Two lift cranks on a mower must swing together. A two-piece coupling joins them on each side of the machine, and this is the long front piece.

Datum is the front crank's pin, 9.9 mm in diameter. The rear crank's pin is 500 mm behind it. From the rear pin a short link, 6 mm thick, reaches forward. It has two slots for M8 screws, with their middles 47 and 82 mm ahead of the rear pin, and 3 mm of adjustment each way. The two pieces lie flat on each other and are clamped once the deck hangs level.

The pull is at most 1.8 kN, if one side carries everything; the deck's weight keeps it a pull. Beside the crank arm the pin leaves 6.8 mm before its clip. The pin turns through about 47 degrees. We need 800 a year, for outdoor use.

A part that is pulled and never pushed can be a flat strip. This one is laser-cut from 6 mm S235, which fits the 6.8 mm on the pin with room for its coating.

It is 25 mm wide with round ends. At the pin hole 15 × 6 = 90 mm² remains, so 1.8 kN gives 20 MPa. At the first screw hole 16 × 6 = 96 mm² remains and the pull runs 5 mm beside the strip's middle, so pull and bending make 1,800 / 96 + 1,800 × 5 / 96 = 113 MPa, about half the yield.

The pin hole is reamed to 10 mm and kept free of coating, which leaves the pin 0.1 mm to turn in; more play there would let the two cranks fall out of step. The two screw holes are plain 9 mm holes, 418 and 453 mm behind the pin, at the middles of the link's slots. All the adjustment is in the link, so this piece needs none. Two screws 35 mm apart also keep rod and link in line. The rear end stops 34.5 mm short of the rear pin, clear of its clip.

The model, in CadQuery:

```python
"""Tie rod. From the front pin toward -x."""

import cadquery as cq

CLEAR = {3: 3.4, 5: 5.5, 6: 6.6, 8: 9, 10: 11, 12: 13.5, 16: 17}
CRANK_SPACING = 500
ARM_T = 8
TIE_ROD_T = 6
TIE_ROD_W = 25
TIE_SCREWS = (47, 82)
PLAY = 0.5
END_PLAY = 0.3
TIE_PIN = (10, ARM_T + PLAY + TIE_ROD_T + END_PLAY, 16, 3)

screws = [(x - CRANK_SPACING, 0) for x in TIE_SCREWS]

result = (
    cq.Workplane("XY")
    .pushPoints([(screws[0][0] / 2, 0)])
    .slot2D(-screws[0][0] + TIE_ROD_W, TIE_ROD_W)
    .pushPoints([(0, 0)])
    .circle(TIE_PIN[0] / 2)
    .pushPoints(screws)
    .circle(CLEAR[8] / 2)
    .extrude(TIE_ROD_T / 2, both=True)
)
```
